A 5 kg touch screen hangs on a short boom in front of a robot's column. Your part links the two.

The column is a pair of 25 mm square steel tubes with 2 mm walls, centred 70 mm left and right of the middle. Their front faces are the datum plane. The boom ends in a steel plate, 60 wide and 80 high, with four M6 threads on a pattern 38 wide and 58 high and a 40 mm hole for cables in the middle. It must come off with tools from behind, between the tubes, because the front covers are in the way.

People lean on the screen's lower edge, 350 mm ahead of the datum, with 150 N. With the screen's own weight that makes 65 N m and 200 N down. The joint sits indoors under covers. Volume is 500 a year.

The lean tries to twist this plate between the two tubes, and that sets its thickness. Each side takes half of 65 N m. On a section 90 × 6 mm the shear is 32,500 / (0.32 × 90 × 6²) = 31 MPa. At 3 mm it would be about 120 MPa, close to mild steel's yield in shear.

I cut it by laser from S235, so that it can be welded to the column and coated with it. It is 140 mm wide, which brings its ends to the middle of each tube and leaves half the tube's face for the weld. Its height of 90 mm is 10 more than the boom's end.

Four 6.6 mm holes pass the M6 bolts from behind into the boom's threads. The 40 mm bore matches the boom's, so the cables meet no step.

The part in build123d (millimetres):

```python
"""Boom plate."""

from build123d import *

UPRIGHT_X = 70
BOOM_H = 80
BOOM_PLATE_T = 6
BOOM_PITCH = (38, 58)
BOOM_BORE = 40
SIDES = (1, -1)  # the robot's left, then its right


def holes(d, spots):
    """A sketch of round holes."""
    return Sketch([Pos(*spot) * Face(Wire.make_circle(d / 2)) for spot in spots])


def corners(pitch, x=0, y=0):
    return [(x + i * pitch[0] / 2, y + j * pitch[1] / 2) for i in SIDES for j in SIDES]


with BuildPart() as plate:
    with BuildSketch():
        RectangleRounded(2 * UPRIGHT_X, BOOM_H + 10, 4)
        Circle(BOOM_BORE / 2, mode=Mode.SUBTRACT)
        add(holes(6.6, corners(BOOM_PITCH)), mode=Mode.SUBTRACT)
    extrude(amount=BOOM_PLATE_T)

result = plate.part
```
